A toy cart is towed by a ball robot that rolls freely under it. This part is the cart's structure and outer skin. Sizes are in mm: x from the middle plane, y backward from the ball's centre, z from the floor.
- Ball: 73 across, 181 g, centre at z 36.5. It pushes and brakes the cart with 0.45 N, and goes in and out by hand from below.
- Two roller brackets, cemented to the cart, keep the ball in: 5 wide, with upright back faces at x ±40.2, from z 17 to 27. Their rollers stand 61 apart.
- Rear wheels: 50 across, hubs 7.7 long, at x ±50.8, y 108, z 25. Headed pins: 3.0 x 15, the last 4 at 2.8, with a knurl that rises to 3.25 from 0.4 to 3 under the head.
- Phone holder: 64 x 16.6, leaning back 5°, its top at y 100, z 58.8. Its barbs grip 2.1 under its flange. It carries 2 N.
- Bricks fit on top: studs 4.8 x 1.7, pitch 8.
- Clear 8 mm obstacles; survive 0.75 m falls.
- 50,000 a year.

One ABS injection moulding does it all: tough, springy for the ball to click in, and no joints to assemble at this volume. The skin is 2 mm thick.

The ball has no axle, so a dome cages it. A keel cut to a radius of 37.5 rests on the ball's 36.5. Two fins behind end 3 mm above the ball's centre, so braking pushes almost level and can't wedge it. The side lobes reach down to 9.3 mm above the floor, carry the brackets and spring apart for the ball. Each has to give 6.1 mm, and that is unproven: if only its lowest 30 mm bent, a plain 2 mm wall would strain by 1.5 x 2 x 6.1 / 30² = 2%, about where ABS yields, and the ribs add to it. How much the dome above gives must be tried on a body in ABS before the mould is cut.

Each wheel runs between two fender walls, so its pin is held at both ends. The 2.95 hole takes the 3.0 shank in a 9.2 boss, where the pin's knurl bites in and holds it, while the 2.8 end slides in the inner wall and lets the walls spring back after pressing.

A crossbeam between the fenders takes the holder. The windows taper inward, so one slide per side forms them together with the boss and pin hole. Ten studs stand on crown and fenders.

The part in build123d (millimetres):

```python
"""Body."""

import functools
import math
from build123d import *

BALL_R = 36.5
STUD_D, STUD_H, STUD_PITCH = 4.8, 1.7, 8  # studs of the usual toy brick
WALL = 2
DRAFT, SHUT_OFF = 1.5, 3.5
RIB, RIB_DRAFT = 1.2, 0.5  # a rib's thickness at its free edge
EDGE_R = 0.8  # round the windows and the bay
CROWN_Z, FENDER_Z = 79.5, 52.6
CROWN_STUDS_Y, CROWN_STUDS_Z = 0.5, 79.9  # the top of the skin between them, where a brick lands
HULL = [
    (-63, 9, 10, 6, 5, 2), (-58, 9, 10, 6, 5, 2), (-53, 9, 10, 6, 5, 2),
    (-51.5, 10, 20, 7, 11, 4), (-49.5, 15.5, 43, 11, 24, 5), (-44, 23.5, 60, 17, 32, 4), (-34, 32.5, 70.5, 26, 39, 3),  # nose
    (-20, 40, 79, 33, 45, 2.5), (-6, 43, 80, 34, 45, 2), (8, 43.5, 80, 34, 45, 2), (22, 45, 78.5, 32, 40, 3),  # dome
    (38, 47, 73, 27, 35, 4), (54, 50.5, 65, 24, 28, 6), (66, 54, 59.5, 22, 24, 8), (74, 56.5, 57, 21, 24, 8),  # arms
    (80, 57.5, 56, 21, 27, 4), (85, 58, 54, 14, 20, 2), (90, 58, 52.6, 7.5, 11, 2),  # blend into the fenders
    (96, 58, 52.2, 4, 5.5, 2), (102, 58, FENDER_Z, 3.5, 3.5, 2), (112, 58, FENDER_Z, 3.5, 3.5, 2), (120, 58, FENDER_Z, 3.5, 3.5, 2),
    (125.5, 58, FENDER_Z, 3.5, 4, 2), (129.5, 58, 50, 3.5, 5, 2), (137, 58, 43, 3.5, 7, 2), (141.5, 58, 33, 3.5, 10, 2),  # fenders' tails
    (145, 58, 21, 4, 11, 2), (150, 58, 12, 5, 8, 2), (156, 58, 9, 6, 6, 2), (162, 58, 9, 6, 6, 2),
]
RIM = [(-21.4, 23.9, 6), (5.9, -5.3, 11.7), (11.2, 38.3, 5), (40, 35.8, 150), (72, 28.8, 150), (111, 17.3, 20)]
RIM_NOSE, RIM_TAIL = (-80, 22.7), (175, 36.5)
WINDOWS = [
    ((0, -2.5, 59.5), [(38, 3.5, 54.5, 1.3, 2), (12, -28.5, 71.5, 2.2, 1.5), (11.5, -5, 78.5, -0.8, 2)], 0.75),
    ((0, -19.5, 55), [(35, -15, 54, 0.5, 1.5), (16, -42, 51, 0.9, 2), (12.5, -34, 66, 1.4, 2.5)], 0.75),
    ((0, -15, 45), [(38.5, -8, 48, 3, 1.5), (20, -44, 30.5, 0.6, 1.5), (17, -44, 43.5, -0.3, 2.5)], 0.75),
    ((-15, 28, 49), [(45.5, 56, 41.5, 0.5, 2.5), (41.5, 22, 46.5, 1, 4), (33, 17.5, 64.5, 2.6, 2)], 0.92),  # in the arm
]
BAY = [(18, 25, 16), (29.5, 40, 40), (33.5, 74, 60), (33.5, 104, 5)]  # the open bay between the arms: x, y, corner radius
TAIL_Y, TAIL_X, TAIL_R = 113, 45, 3  # the notch between the fenders
FENDER_WALL_Y = 90  # the inner wall of the wheel well begins here
FENDER_FLAT_X, FENDER_LEAN = 57.7, 2  # the fender's flat side, on the floor; it meets the skin in an arch
STRIPE = [(-56, 18), (-44, 13), (-34, 9.5), (-22, 6.5), (-12, 5)]  # outer edge of the two sunk stripes down the nose: y, x
STRIPE_GAP, STRIPE_DEEP = 2.6, 0.2
BEAM_X, BEAM_FOOT, BEAM_TOP = 34, 35, 21
BEAM_FRONT, BEAM_BACK = [(84.8, 33), (85.2, 48.2), (87.1, 48.5)], [(112.3, 50), (112.5, 33)]  # y, z: apron and ledge; back wall
BEAM_ROOM_FRONT, BEAM_ROOM_BACK = [(86.8, 30), (87.2, 46.3), (88.7, 46.8)], [(111.5, 48), (112.1, 30)]
CHEEK_Y, CHEEK_Z, CHEEK_X = 94.5, 43, 32.8  # centre of the arch, and its inner face
CHEEK = [(36.2, 19.4, 2.5), (38, 11.5, 4), (45, 8, 0)]  # x, radius of the arch, blend
BOSS_D, BOSS_X, BOSS_BLEND = 9.2, 59.7, 0.9
SEAT_PLAY, CROWN_PLAY = 1, 0.1
KEEL_Y, SIDE_RIB_X, SIDE_RIB_Z = 3, 36.5, 27
FIN_ANGLE, FIN_R, FIN_Z, FIN_T = 45, (25, 40), 39.5, 1.4
FIN_RISE = 1.2  # their seat lies higher than the ball, so that only their lower ends touch it
LOBE_SEAT_X, LOBE_SEAT_Z, GUIDE_X = 40.2, 15, 39.2  # flat seat and two guides for the roller bracket
AXLE_Y, WHEEL_R, TRACK = 108, 25, 101.6
AXLE_D = 3
AXLE_HEAD_D = 4.8
AXLE_HEAD_H = 1
AXLE_SEAT_X = BOSS_X - AXLE_HEAD_H - 0.1
AXLE_GRIP = 0.05
BRACKET_W = 5
HOLDER_Y, HOLDER_Z, HOLDER_LEAN = 100, 58.8, 5  # middle of the slot's mouth; it leans back
HOLDER_W = 64
HOLDER_T = 16.6
HOLDER_FLANGE_H = 1.4
HOLDER_PLAY = 0.15


def sin(degrees):
    return math.sin(math.radians(degrees))


def cos(degrees):
    return math.cos(math.radians(degrees))


def tan(degrees):
    return math.tan(math.radians(degrees))


def polygon(points, plane=Plane.XY):
    """A face through points (u, v) or (u, v, corner radius)."""
    with BuildSketch() as outline:
        with BuildLine():
            Polyline(*[p[:2] for p in points], close=True)
        make_face()
        for p in points:
            if len(p) > 2 and p[2]:
                fillet(outline.vertices().sort_by_distance(p[:2])[0], p[2])
    face = outline.sketch.face()
    return plane * (face if face.normal_at().Z > 0 else -face)


def both_sides(points):
    """Half an outline at +x, and its mirror image."""
    return [*points, *((-p[0], *p[1:]) for p in reversed(points))]


def turned(points, axis=Axis.Z, plane=Plane.XZ):
    """The solid of a profile (radius, height[, corner radius]) turned about z."""
    with BuildPart() as solid:
        revolve(polygon(points, plane), axis)
    return solid.part


def tapered(x, y, z0, z1, draft=DRAFT, radius=0):
    """A block over the spans x and y at z0, which narrows by the draft on its way to z1."""
    def level(z, less):
        left, right, front, back = x[0] + less, x[1] - less, y[0] + less, y[1] - less
        return polygon([(a, b, radius) for a, b in ((left, front), (right, front), (right, back), (left, back))], Plane.XY.offset(z))
    with BuildPart() as block:
        loft([level(z0, 0), level(z1, abs(z1 - z0) * tan(draft))], ruled=True)
    return block.part


def span(width, middle=0):
    return middle - width / 2, middle + width / 2


def blend(points, steps):
    """Points on the smooth curve (a uniform cubic B-spline) that the given points guide."""
    guide = [2 * points[0] - points[1], *points, 2 * points[-1] - points[-2]]
    curve = []
    for i in range((len(points) - 1) * steps + 1):
        k = min(i // steps, len(points) - 2)
        t = i / steps - k
        a, b, c, d = guide[k:k + 4]
        curve.append((a * (1 - t) ** 3 + b * (3 * t**3 - 6 * t**2 + 4) + c * (3 * t + 3 * t**2 - 3 * t**3 + 1) + d * t**3) / 6)
    return curve


def hull_section(y, half, top, wide, high, lean):
    """Guide points across the hull: up the side, over the elliptic shoulder, along the top and down again."""
    foot, flat = top - high, half - top * tan(lean) - wide
    whole = 90 + math.degrees(flat / wide)  # angles past 90 run on along the flat top
    step = min(22.5, whole / 6.5)
    side = [(half - z * tan(lean), z) for z in (0, max(foot - high * math.radians(step), foot / 2))]
    for angle in (*(k * step for k in range(6)), (5 * step + 2 * whole) / 3):
        z = foot + high * sin(min(angle, 90))
        side.append((half - z * tan(lean) - wide * (1 - cos(min(angle, 90)) + math.radians(max(angle - 90, 0))), z))
    return [Vector(x, y, z) for x, z in both_sides(side)]


@functools.cache
def hull(depth=0):
    """Dome, arms and fenders as one lofted solid, taken so deep under the skin."""
    rails = [blend(list(rail), 2) for rail in zip(*(hull_section(*row) for row in HULL))]
    rows = [blend(list(section), 2) for section in zip(*rails)]
    sections = []
    for i, row in enumerate(rows):
        points = []
        for j, point in enumerate(row):
            across = row[min(j + 1, len(row) - 1)] - row[max(j - 1, 0)]
            along = rows[min(i + 1, len(rows) - 1)][j] - rows[max(i - 1, 0)][j]
            if i in (0, len(rows) - 1):
                along = Vector(0, 1, 0)
            points.append(point + across.cross(along).normalized() * depth)
        sections.append(Wire([Edge.make_spline(points, parameters=list(range(len(points)))), Edge.make_line(points[-1], points[0])]))
    return Solid.make_loft(sections)


@functools.cache
def under_rim():
    """All that lies below the body's lower edge."""
    with BuildPart() as below:
        extrude(polygon([RIM_NOSE, *RIM, RIM_TAIL, (RIM_TAIL[0], -25), (RIM_NOSE[0], -25)], Plane.YZ), 90, both=True)
    return below.part


def window(apex, corners, uncut):
    """The cut for a three-cornered window: a cone through its outline."""
    first, second, third = (Vector(corner[:3]) for corner in corners)
    plane = Plane(first, second - first, (second - first).cross(third - first))
    flat = [tuple(plane.to_local_coords(point))[:2] for point in (first, second, third)]
    with BuildSketch(plane) as outline:
        with BuildLine():
            for start, end, corner in zip(flat, flat[1:] + flat[:1], corners):
                SagittaArc(start, end, -corner[3])
        make_face()
        for point, corner in zip(flat, corners):
            fillet(outline.vertices().sort_by_distance(point)[0], corner[4])
    with BuildPart() as cut:
        loft([outline.sketch.face().scale(size, about=apex) for size in (uncut, 1.5)], ruled=True)
    return cut.part


def bay():
    """The cut that opens the back between the arms."""
    plan = polygon(both_sides(BAY))
    with BuildPart() as cut:
        loft([Pos(0, 0, z) * plan.scale(size, about=plan.center()) for z, size in ((BEAM_FOOT - 3, 0.97), (CROWN_Z + 3, 1.04))], ruled=True)
    return cut.part


def tail_notch(grow, draft):
    """The gap between the fenders, behind the crossbeam."""
    return tapered(span(2 * (TAIL_X + grow)), (TAIL_Y - grow, 170), FENDER_Z + 1, 5, draft, TAIL_R + grow)


def cheek():
    """The rounded arch at the end of the crossbeam, flaring into the arm."""
    with BuildPart() as arch:
        with Locations((0, CHEEK_Y, CHEEK_Z)):
            add(turned([(CHEEK_X - 2, 0), (CHEEK_X - 2, CHEEK[0][1]), *CHEEK, (CHEEK[-1][0], 0)], Axis.X, Plane.XY).rotate(Axis.X, -90))
        add(tapered((CHEEK_X - 0.5, 60), (70, TAIL_Y - 0.6), BEAM_FOOT - 1, 65, 1), mode=Mode.INTERSECT)
    return arch.part


def fender_side():
    return Plane((FENDER_FLAT_X, 0, 0), z_dir=(cos(FENDER_LEAN), 0, sin(FENDER_LEAN)))


def stripe():
    """What one sunk stripe takes out of the nose."""
    with BuildSketch(Plane.XY.offset(20)) as plan:
        with BuildLine():
            edge = Spline(*[(x, y) for y, x in STRIPE])
            Polyline(edge @ 1, (STRIPE_GAP / 2, STRIPE[-1][0]), (STRIPE_GAP / 2, STRIPE[0][0]), edge @ 0)
        make_face()
    with BuildPart() as sunk:
        extrude(plan.sketch, 65, dir=(0, 0, 1))
        add(hull(STRIPE_DEEP), mode=Mode.SUBTRACT)
    return sunk.part


def stud():
    """A brick stud; its root is sunk into the face that it stands on."""
    return turned([(0, -0.8), (STUD_D / 2, -0.8), (STUD_D / 2, STUD_H, 0.3), (0, STUD_H)])


def on_axle(side):
    """The frame of a rear wheel: z runs outward along the axle from the body's middle."""
    return Location((0, AXLE_Y, WHEEL_R), (0, 90 * side, 0))


def axle_hole():
    """Recess for the pin's head, its seat in the boss, and the guide for its pilot in the inner wall."""
    seat, r, recess = AXLE_SEAT_X, (AXLE_D - AXLE_GRIP) / 2, AXLE_HEAD_D / 2 + 0.2
    return on_axle(1) * turned([(0, TAIL_X - 2), (r, TAIL_X - 2), (r, seat - 0.3), (r + 0.3, seat), (recess, seat), (recess + 0.1, BOSS_X + 1), (0, BOSS_X + 1)])


@functools.cache
def body_outside():
    """The +x half of the body as a solid, with its openings sunk in as pockets."""
    with BuildPart() as solid:
        add(hull())
        add(under_rim(), mode=Mode.SUBTRACT)
        split(bisect_by=Plane.YZ)
        add([*(window(*w) for w in WINDOWS), bay()], mode=Mode.SUBTRACT)
        skin = solid.faces().filter_by(GeomType.BSPLINE).sort_by(SortBy.AREA)[-1]
        around_bay = skin.outer_wire().edges().filter_by(lambda e: (e @ 0.5).X > 0.1 and (e @ 0.5).Z > FENDER_Z - 1)
        fillet([*around_bay, *(edge for hole in skin.inner_wires() for edge in hole.edges())], EDGE_R)
        add(tail_notch(0, 1), mode=Mode.SUBTRACT)
        split(bisect_by=fender_side(), keep=Keep.BOTTOM)
        add(crossbeam())
        add(stripe(), mode=Mode.SUBTRACT)
        crown = [Pos(STUD_PITCH / 2, y, CROWN_STUDS_Z) * stud() for y in span(STUD_PITCH, CROWN_STUDS_Y)]
        fender = [Pos(TRACK / 2, AXLE_Y + k * STUD_PITCH, FENDER_Z) * stud() for k in (-1, 0, 1)]
        add([*crown, *fender, on_axle(1) * turned([(0, BOSS_X - 4), (BOSS_D / 2, BOSS_X - 4), (BOSS_D / 2, BOSS_X, 1.2), (0, BOSS_X)])])
        fillet(solid.faces().filter_by(fender_side())[0].inner_wires().edges(), BOSS_BLEND)
        add(holder_slot(), mode=Mode.SUBTRACT)
    return solid.part


def holder_place():
    return Location((0, HOLDER_Y, HOLDER_Z), (-HOLDER_LEAN, 0, 0))


def beam_top(width, depth):
    """The corners (y, z) of a face that lies so deep under the holder's flange."""
    corners = [(holder_place() * Pos(0, y, -HOLDER_FLANGE_H - depth)).position for y in span(width)]
    return [(p.Y, p.Z) for p in corners]


def crossbeam():
    front, back = beam_top(BEAM_TOP, 0)
    with BuildPart() as beam:
        extrude(polygon([*BEAM_FRONT, front, (*back, 1.2), *BEAM_BACK], Plane.YZ), BEAM_X)
        add(cheek())
    return beam.part


def holder_slot():
    """The mouth that the holder snaps into; it flares by more than it leans."""
    neck, flare = HOLDER_T / 2 + HOLDER_PLAY, tan(HOLDER_LEAN + 1)
    section = both_sides([(neck - 2 * flare, -HOLDER_FLANGE_H - WALL - 2), (neck + (HOLDER_FLANGE_H + WALL) * flare, 0)])
    with BuildPart() as slot:
        extrude(polygon(section, Plane.YZ), HOLDER_W / 2 + HOLDER_PLAY, both=True)
    return holder_place() * slot.part


def cage_ribs():
    """A keel in the nose and a rib at the ball's side, cut to the ball's seat; a fin behind that rib; a seat and guides for the roller bracket."""
    def rib(x, y, foot, top=CROWN_Z + 2):
        return tapered(x, y, foot, top, -RIB_DRAFT)
    seat = BALL_R + SEAT_PLAY
    with BuildPart() as fin:
        add(rib(FIN_R, span(FIN_T), FIN_Z).rotate(Axis.Z, FIN_ANGLE))
        with Locations((0, 0, BALL_R + FIN_RISE)):
            Sphere(seat, mode=Mode.SUBTRACT)
    with BuildPart() as ribs:
        add([rib(span(RIB), (-60, KEEL_Y), SIDE_RIB_Z), rib((SIDE_RIB_X, 50), span(RIB), SIDE_RIB_Z, 60)])
        with BuildSketch(Plane.XZ) as way:
            with BuildLine():
                arc = CenterArc((0, BALL_R - SEAT_PLAY + CROWN_PLAY), seat, 2, 88)
                Polyline(arc @ 1, (0, 0), (seat + 1.3, 0), arc @ 0)
            make_face()
        add(revolve(way.sketch, Axis.Z, mode=Mode.PRIVATE).rotate(Axis.Z, 180), mode=Mode.SUBTRACT)
        add([fin.part, rib((LOBE_SEAT_X, 50), span(BRACKET_W + 1.6), LOBE_SEAT_Z, 56)])
        add([rib((GUIDE_X, 50), span(RIB, y), SIDE_RIB_Z - 7, 57) for y in span(BRACKET_W + RIB + 0.4)])
    return ribs.part


@functools.cache
def body_room():
    """The room inside the body, less the walls and ribs that hang into its +x half."""
    with BuildPart() as beam_walls:
        add(tapered(span(2 * (BEAM_X + WALL + 0.4)), (70, TAIL_Y), CROWN_Z - 15, BEAM_FOOT, 1))
        add(tapered(span(2 * TAIL_X), (BEAM_FRONT[0][0] - 5, 130), CROWN_Z - 14, BEAM_FOOT - 1, SHUT_OFF), mode=Mode.INTERSECT)
    with BuildPart() as beam_ends:  # the room reaches into each cheek, but for its rear corner
        add([tapered(span(2 * BEAM_X + 0.6), (70, AXLE_Y - 2), 29, 60, 1), tapered(span(2 * BEAM_X - 1.4), (70, 130), 29, 60, 1)])
    with BuildPart() as beam_room:
        extrude(polygon([*BEAM_ROOM_FRONT, *beam_top(BEAM_TOP - 2.2, WALL), *BEAM_ROOM_BACK], Plane.YZ), BEAM_X + 1, both=True)
        add(beam_ends.part, mode=Mode.INTERSECT)
    with BuildPart() as well_wall:
        add(tail_notch(WALL + 0.1, 0.7))
        add(tapered(span(2 * TAIL_X - 2.6), (TAIL_Y - 5, TAIL_Y + 6), 0, BEAM_FOOT - 0.5, 3), mode=Mode.SUBTRACT)  # the back wall ends high
        add(tapered((TAIL_X - 0.4, TAIL_X + WALL + 0.1), (FENDER_WALL_Y, TAIL_Y + 5), FENDER_Z + 1, 5, 0.7))
    with BuildPart() as room:
        add(hull(WALL))
        add([beam_walls.part, cage_ribs()], mode=Mode.SUBTRACT)
        add(beam_room.part)
        add(well_wall.part, mode=Mode.SUBTRACT)
    return room.part


@functools.cache
def body_half():
    with BuildPart() as half:
        add(body_outside())
        add([body_room(), axle_hole()], mode=Mode.SUBTRACT)
    return half.part


with BuildPart() as body:
    add(body_half())
    mirror(about=Plane.YZ)

result = body.part
```
